When a delivery bicycle's folding stand is down, each of its two legs rests against a pin. The pin sits in a 10.2 mm hole in a 5 mm steel plate, 16.7 mm ahead of the leg's pivot and 24 mm below it, measured square to the leg and along it; the lowered leg leans 6.5 degrees, its foot forward. The leg is 6 mm thick there and swings past the plate's outer face with a 1 mm gap. Shoving the loaded bicycle backward, with the feet gripping the ground, presses the leg on the pin with about 3.5 kN. The plate is welded to the carrier and painted with it. Quantity: 4,000 a year.

A plain round pin is enough, sawn from bright-drawn 10 mm S355 bar. S355 welds readily to the plate, and the 10.2 mm hole takes bright bar as it comes. Hot-rolled bar can measure up to 10.4 mm and might not go in.

It is 16 mm long. On the outside 8 mm stands out: the 1 mm gap, the leg's 6 mm, and 1 mm to spare if the leg wanders. Inside, 3 mm stands proud of the plate and gives the weld a corner to fill, out of the leg's way.

The leg's force acts about 4 mm from the plate's outer face, but the weld holds the pin at the inner face, 5 mm further in, and the loose hole may not touch it in between. That bends the pin by 3,500 × 9 = 31,500 Nmm, or 321 MPa on its 98 mm³, only a tenth below 355 MPa. If the pin does give, the hole's edge catches it within about 0.3 mm; from there the lever is 4 mm, which makes 14,000 Nmm and 143 MPa. Push the pin forward against the hole's edge while it is welded, and the edge carries it from the start. A head or shoulder would add turning and do nothing, so the ends are only tumbled to take off the burrs.

CAD program (FreeCAD, mm):

```python
"""Stop pin. The origin is on the pin's axis at the plate's outer face; Z points outward, past the leg."""

import FreeCAD as App
import Part
from FreeCAD import Vector

CARRIER_WALL = 3
STAND_LUG_T = 5
STAND_PLAY = 1
BUSH_L = 2 * (CARRIER_WALL + STAND_PLAY)
STOP_D = 10

result = Part.makeCylinder(
    STOP_D / 2,
    STAND_LUG_T + 3 + BUSH_L,
    Vector(0, 0, -STAND_LUG_T - 3),
)
Part.show(result)
```
